We need 12 walls a year that hold the feed motor of a bench machine and close one side of its drive housing. Measured from the middle of the wall's foot, the motor's axis is 29 mm up; it is a NEMA 23 with a 38.1 mm pilot, four M4 screws on a 47.14 mm square, 0.7 kg and 1.2 N·m. The foot stands on a base plate with M4 screws at y = ±32, ±70, ±210 and two pins, a round one of 4 mm at −110 and a diamond pin of 3.96 mm at +110, which allows for small errors in their distance; a cover lies 68 mm up with M3 screws at y = 0 and ±200; end plates close both ends, 480 mm apart, with M3 screws 6 and 60 mm up; a 6 mm hose passes at y = −50, 41 mm up, through an M12 x 1.5 gland, and the motor's lead, with a plug that needs a 20 mm hole, at y = −46, 17 mm up.

The motor's pilot and the foot's pins must agree, so both are cut in one milled piece of 6061-T6, 480 x 68 x 10 mm.

The pilot bore is 38.2 mm, which centres the motor with 0.1 mm of play. Its four M4 threads go right through the wall, and the screws enter from outside through the motor's flange.

At the foot, two holes of 4.02 mm slide over the base's pins, and six M4 threads, 10 mm deep, pull the wall down. The 10 mm thickness leaves 3 mm on each side of those threads.

The hose gland screws straight into the wall. The lead's 20 mm hole is chamfered at both mouths, so that a slit grommet goes in and the plug is not scraped. Between this hole and the gland's thread 8 mm of metal remain.

CAD program (build123d, mm):

```python
"""Motor wall."""

import math
from dataclasses import dataclass
from build123d import *

PX = (1, 0, 0)
PY = (0, 1, 0)
NY = (0, -1, 0)
PZ = (0, 0, 1)
NZ = (0, 0, -1)
SIDES = (-1, 1)
PITCH = {2: 0.4, 3: 0.5, 4: 0.7, 5: 0.8, 6: 1, 8: 1.25, 12: 1.5}
TAP_DRILL = {2: 1.6, 3: 2.5, 4: 3.3, 5: 4.2, 6: 5, 8: 6.8, 12: 10.5}
DRILL_POINT = 118
LEAD_IN = 0.5
DOWEL_SLIDING = 4.02
GLAND_D = 12  # entry thread, major diameter
BASE_W = 480
WALL_T = 10
WALL_H = 68
WALL_SCREW_YS, WALL_DOWEL_YS = (-210, -70, -32, 32, 70, 210), (-110, 110)
COVER_SCREW_YS = (-200, 0, 200)
END_SCREW_ZS = (6, 60)  # over the base
AXIS_H = 29  # the motor's axis over the base
STEPPER_PITCH = 47.14
STEPPER_PILOT = 38.1
STEPPER_HOLES = [(a * STEPPER_PITCH / 2, b * STEPPER_PITCH / 2) for a in SIDES for b in SIDES]
HOSE_Y, HOSE_H = -50, 41
STEPPER_LEAD_Y, STEPPER_LEAD_H = -46, 17
CABLE_WAY = 20


@dataclass(frozen=True)
class Holes:
    """Like holes in the face that looks along `face`. depth is that of the full diameter.

    end is "through" the wall, a drill's "point", a "flat" floor, or "cross" on the axis of a bore.
    """

    name: str
    face: tuple
    points: list
    d: float
    depth: float
    end: str = "through"
    tap: int = 0
    tap_depth: float = 0
    counterbore: tuple = ()
    mouth: float = 0
    far_mouth: bool = False
    fit: bool = False


def tapped(name, face, points, size, depth, end="point"):
    return Holes(name, face, points, TAP_DRILL[size], depth + 3 * PITCH[size] * (end == "point"), end, size, depth)


def reamed(name, face, points, d, depth, end="through"):
    return Holes(name, face, points, d, depth, end, mouth=d + 2 * LEAD_IN, far_mouth=end == "through", fit=True)


def cable_way(name, face, points, d, depth):
    return Holes(name, face, points, d, depth, mouth=d + 2 * LEAD_IN, far_mouth=True)


def drill_point(d):
    return d / 2 / math.tan(math.radians(DRILL_POINT / 2))


def by_name(*patterns):
    return {h.name: h for h in patterns}


def facing(way, point, x_dir=None):
    """The place at that point whose z axis looks that way."""
    return Plane(point, x_dir=x_dir or (PX if way[0] == 0 else PY), z_dir=way).location


def turned(profile):
    """A solid of revolution about z, from (radius, z) corners."""
    with BuildPart() as solid:
        with BuildSketch(Plane.XZ):
            Polygon(*profile, align=None)
        revolve(axis=Axis.Z)
    return solid.part


def drill(patterns):
    """Cuts the patterns into the piece that is being built. Threads stand at their major diameter."""
    for h in patterns.values():
        r, top = h.d / 2, (h.tap or h.d) / 2
        side = [(top, 0)]
        if h.counterbore:
            side = [(h.counterbore[0] / 2, 0), (h.counterbore[0] / 2, -h.counterbore[1]), (top, -h.counterbore[1])]
        elif h.mouth:
            side = [(h.mouth / 2, 0), (top, top - h.mouth / 2)]
        if h.tap and h.tap_depth < h.depth:
            side += [(top, -h.tap_depth), (r, -h.tap_depth), (r, -h.depth)]
        elif h.far_mouth:
            side += [(top, LEAD_IN - h.depth), (top + LEAD_IN, -h.depth)]
        else:
            side += [(top, -h.depth)]
        cutter = turned([(0, 0), *side, (0, -h.depth - drill_point(h.d) * (h.end == "point"))])
        with Locations(*[facing(h.face, p) for p in h.points]):
            add(cutter, mode=Mode.SUBTRACT)


def wall_outline(corner=0):
    """(y, z) corners of a wall, whose foot is centred on the origin."""
    y = BASE_W / 2
    top = [(y, WALL_H - corner), (y - corner, WALL_H), (corner - y, WALL_H), (-y, WALL_H - corner)] if corner else [(y, WALL_H), (-y, WALL_H)]
    return [(-y, 0), (y, 0), *top]


WALL_FOOT_HOLES = (
    tapped("base screws", NZ, [(0, y, 0) for y in WALL_SCREW_YS], 4, 10),
    reamed("dowels", NZ, [(0, y, 0) for y in WALL_DOWEL_YS], DOWEL_SLIDING, 10, "point"),
)
HOUSING_EDGE_HOLES = (
    tapped("cover screws", PZ, [(0, y, WALL_H) for y in COVER_SCREW_YS], 3, 7),
    tapped("near end plate", NY, [(0, -BASE_W / 2, z) for z in END_SCREW_ZS], 3, 7),
    tapped("far end plate", PY, [(0, BASE_W / 2, z) for z in END_SCREW_ZS], 3, 7),
)
MOTOR_WALL_HOLES = by_name(
    reamed("NEMA 23 pilot", PX, [(WALL_T / 2, 0, AXIS_H)], STEPPER_PILOT + 0.1, WALL_T),
    tapped("NEMA 23 screws", PX, [(WALL_T / 2, y, AXIS_H + z) for y, z in STEPPER_HOLES], 4, WALL_T, "through"),
    tapped("hose gland", PX, [(WALL_T / 2, HOSE_Y, HOSE_H)], GLAND_D, WALL_T, "through"),
    cable_way("stepper lead", PX, [(WALL_T / 2, STEPPER_LEAD_Y, STEPPER_LEAD_H)], CABLE_WAY, WALL_T),
    *WALL_FOOT_HOLES,
    *HOUSING_EDGE_HOLES,
)
holes = MOTOR_WALL_HOLES
corner = 0

with BuildPart() as plate:
    with BuildSketch(Plane.YZ):
        Polygon(*wall_outline(corner), align=None)
    extrude(amount=WALL_T / 2, both=True)
    drill(holes)

result = plate.part
```
